An omni wheel on an outdoor robot rolls forward like any wheel and sideways on free rollers in its rim. Large rollers leave gaps between them, and this small roller fills one gap. Each wheel has twelve.

Requirements:
- The wheel's outer radius is 136 mm. The roller's axis is tangential, at a radius of 125 mm.
- It turns on a plain bush, 9 mm outside and 17 mm long, that is pressed into it and must project at both ends to take the thrust.
- The window in the wheel is 17.4 mm wide along the axis.
- One roller may carry 600 N for a moment as the wheel passes over it.
- It runs on wet asphalt, concrete and grit, and should be quiet and grip.
- 3,600 are needed a year.

At 3,600 a year a small mould pays, and the roller needs a tough, gripping tread, so it is moulded in TPU. The mould's halves part along the roller's axis, and a slide from each end cores the bore.

The radius follows from the wheel: 136 − 125 = 11 mm. The length is 16 mm, so the 17 mm bush stands out 0.5 mm at each end and rubs on the window in the tread's place. The bore is moulded at 8.8 mm for the 9 mm bush, and the stretch holds it. That leaves 6.6 mm of solid material at the middle, thin enough to mould without further coring. The tread is crowned, with ends 1.5 mm lower than the middle. The wheel's own curve needs only 0.24 mm over this length, so the ends stay inside the wheel's circle.

The model, in build123d:

```python
"""Small roller."""

from build123d import *

SMALL_R = 11
SMALL_L = 16
SMALL_CROWN = 1.5
SMALL_BUSH = (9, 17)  # outside and length; it stands out at both ends, and takes the thrust

half, bore = SMALL_L / 2, SMALL_BUSH[0] / 2 - 0.1
with BuildPart() as roller:
    with BuildSketch(Plane.XZ):
        with BuildLine():
            ThreePointArc((SMALL_R - SMALL_CROWN, -half), (SMALL_R, 0), (SMALL_R - SMALL_CROWN, half))
            Polyline((SMALL_R - SMALL_CROWN, half), (bore, half), (bore, -half), (SMALL_R - SMALL_CROWN, -half))
        make_face()
    revolve(axis=Axis.Z)

result = roller.part
```
